A removable panel covers each drive wheel of a transport robot. Two per robot, 600 a year. Measured from the axle's middle: x outward, y along the robot, z above the floor.

- The tyre has a 100 mm radius, is centred at z 100, and its outer face is at x 320. It rises and falls 9 mm on its spring. The wheel must come out with the panel in place.
- Neighbouring covers end at y ±143.5, outer face x 313, top z 245.
- A deck on the lift covers the top. Its straight sides are 300 mm from the centre, and its underside is at z 251 when down and 311 when up. It can be turned.
- A lift guard moves up and down inboard, its side at x 223.5 from y 0 to 120 (the nose is toward −y). Ahead of that it is round, with a 223.5 mm radius about the centre; behind, it draws in round a 26.5 mm radius. Corner plates on the front cover fill the hatch from y −143.5 to −45, and the rear cover's top follows the guard from y 143.5. The panel must close the top up to it, leaving no finger gap.
- Chassis: an 8 mm wall centred on x 232, top at z 243.5, with M4 threads at y ±126; a base plate with its underside at z 25 and 4.5 mm holes at x 303, y ±126.
- A flat radio antenna, 156 × 24 × 10 mm, goes outside at z 225, on two M4 screws 126 mm apart, with a lead at its middle.
- At most 340 mm from the centre. No screws on the outer face except the antenna's.

The tyre reaches x 320, past the covers beside it, so the panel stands 10 mm proud of them, at x 323. It clears the tyre by 1.5 mm.

The wheel arch has a 110 mm radius and is open at the bottom. With the wheel 9 mm up, just under 1 mm is left above the tyre. The 200 mm wheel passes through it, and 35 mm of sheet remain above for the antenna.

I make the panel from one piece of 1.5 mm aluminium 5052, laser-cut and bent on four sides. The top flange reaches in to x 227 and leaves 3.5 mm to the guard's straight side. Where the guard curves away, a straight edge lets the gap open to 7 mm ahead and nearly 10 mm at the rear cover, and a fingertip can enter. So the flange follows the guard's curves, and the gap stays at 3.5 mm: ahead it reaches in to x 222.7, 1 mm behind the corner plate, and at the rear to x 216.8, 1 mm short of the rear cover. The foot flange hooks under the base plate. The end returns stiffen the sheet and close the step to the covers.

All fixing is from above, with the deck raised: 66 mm are then free over the panel, enough for an angled key. Turned 23° one way and then the other, the deck clears the lower screws by 28 mm for a long driver. Two screws go through the top flange into the wall. Two more drop through 9 mm driver holes and the base plate into press-in nuts in the foot. The curved edge gives the panel a hand: the model below is the left one, and the right one is its mirror image, from the same blank bent the other way, 300 of each a year.

CAD program (FreeCAD, mm):

```python
"""Left side panel; the right one is its mirror image."""

import FreeCAD as App
import Part
from FreeCAD import Vector

HALF_W = 313
SKIN = 1.5  # sheet thickness and inner bend radius
HUMP_Z = 245
SEAM_Y = 143.5  # front and rear covers end here
HATCH_X, HATCH_GAP, HATCH_CORNER_Y = 227, 3.5, -45  # opening for the lift guard; the front cover's corner plates end at HATCH_CORNER_Y
GUARD_CORNER_R, GUARD_CORNER_Y = 25, 120  # the guard's rear corner, inside its sheet
PANEL_X = 323
PANEL_Y = SEAM_Y - 1
ARCH_R = 110
PANEL_FOOT_X, PANEL_SCREW_Y, DRIVER_HOLE = 303, 126, 9  # the lower screws are driven from above, through holes in the top
ANTENNA_Z = 225
ANTENNA_PITCH = 126
WHEEL_D = 200
AXLE_Z = WHEEL_D / 2
BASE_Z = 25
WALL_X = 228
WALL_T = 8
COVER_SCREW_X = WALL_X + WALL_T / 2
CLEAR = {3: 3.4, 4: 4.5, 5: 5.5, 6: 6.6, 8: 9, 10: 11}
CLINCH_HOLE = 5.4
SIDES = (-1, 1)
DOWN = Vector(0, 0, -1)
INWARD = Vector(-1, 0, 0)


def holes(points, d, direction, depth=60):
    """Drills that start at the points."""
    return [Part.makeCylinder(d / 2, depth, p, direction) for p in points]


def bent(points, t):
    """The section of a sheet whose middle runs through the points, with square bends of inner radius t."""
    r = 1.5 * t
    runs = [(b - a).normalize() for a, b in zip(points, points[1:])]
    normal = runs[0].cross(runs[1])
    edges, starts, ends = [], [], []
    for side in SIDES:
        shifts = [normal.cross(run) * (side * t / 2) for run in runs]
        begin = points[0] + shifts[0]
        starts.append(begin)
        for i, corner in enumerate(points[1:-1]):
            before, after = runs[i], runs[i + 1]
            centre = corner + (after - before) * r
            a = corner - before * r + shifts[i]
            b = corner + after * r + shifts[i + 1]
            middle = centre + (before - after).normalize() * (a - centre).Length
            edges += [Part.LineSegment(begin, a).toShape(), Part.Arc(a, middle, b).toShape()]
            begin = b
        ends.append(points[-1] + shifts[-1])
        edges.append(Part.LineSegment(begin, ends[-1]).toShape())
    edges += [Part.LineSegment(*starts).toShape(), Part.LineSegment(*ends).toShape()]
    return Part.Face(Part.Wire(Part.sortEdges(edges)[0]))


def arch(radius, x):
    left, right = Vector(x, -radius, AXLE_Z), Vector(x, radius, AXLE_Z)
    curve = Part.Arc(left, Vector(x, 0, AXLE_Z + radius), right).toShape()
    legs = Part.makePolygon([right, Vector(x, radius, 0), Vector(x, -radius, 0), left])
    return Part.Face(Part.Wire([curve] + legs.Edges))


def hatch_point(r, y, about=0):
    """A point of the top's inner edge, where it runs round the lift guard with radius r."""
    return Vector(HATCH_X - r + (r**2 - (y - about) ** 2) ** 0.5, y, HUMP_Z - SKIN)


PANEL_TOP_SCREWS = [Vector(COVER_SCREW_X, side * PANEL_SCREW_Y, HUMP_Z) for side in SIDES]
DRIVER_HOLES = [Vector(PANEL_FOOT_X, side * PANEL_SCREW_Y, HUMP_Z) for side in SIDES]
PANEL_FOOT_SCREWS = [Vector(PANEL_FOOT_X, side * PANEL_SCREW_Y, BASE_Z) for side in SIDES]
ANTENNA_SCREWS = [Vector(PANEL_X, side * ANTENNA_PITCH / 2, ANTENNA_Z) for side in SIDES]

x, high, low, flat = PANEL_X - SKIN / 2, HUMP_Z - SKIN / 2, BASE_Z - SKIN / 2, PANEL_Y - 2 * SKIN
start, bend = HATCH_CORNER_Y + 1, GUARD_CORNER_R + SKIN + HATCH_GAP
ahead = [hatch_point(HATCH_X, y) for y in (start, start / 2, 0)]
behind = [hatch_point(bend, y, GUARD_CORNER_Y) for y in (GUARD_CORNER_Y, (GUARD_CORNER_Y + PANEL_Y) / 2, PANEL_Y)]

section = [(COVER_SCREW_X, high), (x, high), (x, low), (PANEL_FOOT_X - 8, low)]
sheet = bent([Vector(px, -flat, pz) for px, pz in section], SKIN).extrude(Vector(0, 2 * flat, 0))

# the top flange follows the lift guard, so that no finger enters the gap
z = HUMP_Z - SKIN
outline = Part.makePolygon([
    behind[-1],
    Vector(PANEL_X - 2 * SKIN, PANEL_Y, z),
    Vector(PANEL_X - 2 * SKIN, -PANEL_Y, z),
    Vector(HATCH_X, -PANEL_Y, z),
    Vector(HATCH_X, start, z),
    ahead[0],
])
flange = Part.Face(Part.Wire([
    Part.Arc(*ahead).toShape(),
    Part.LineSegment(ahead[-1], behind[0]).toShape(),
    Part.Arc(*behind).toShape(),
] + outline.Edges)).extrude(Vector(0, 0, SKIN))

edge = PANEL_Y - SKIN / 2
returns = [(HALF_W - 1, -edge), (x, -edge), (x, edge), (HALF_W - 1, edge)]
ends = bent([Vector(px, py, BASE_Z + SKIN) for px, py in returns], SKIN).extrude(Vector(0, 0, HUMP_Z - BASE_Z - 3 * SKIN))

panel = sheet.fuse(flange).removeSplitter()
panel = panel.fuse(ends).removeSplitter()
panel = panel.cut(arch(ARCH_R, PANEL_X).extrude(INWARD * 40))

drills = holes(PANEL_TOP_SCREWS, CLEAR[4], DOWN, 5)
drills += holes(DRIVER_HOLES, DRIVER_HOLE, DOWN, 5)
drills += holes(PANEL_FOOT_SCREWS, CLINCH_HOLE, DOWN, 5)
drills += holes(ANTENNA_SCREWS, CLINCH_HOLE, INWARD, 5)
drills += holes([Vector(PANEL_X, 0, ANTENNA_Z)], 12, INWARD, 5)  # antenna lead
for drill in drills:
    panel = panel.cut(drill)

result = panel.removeSplitter()
Part.show(result)
```
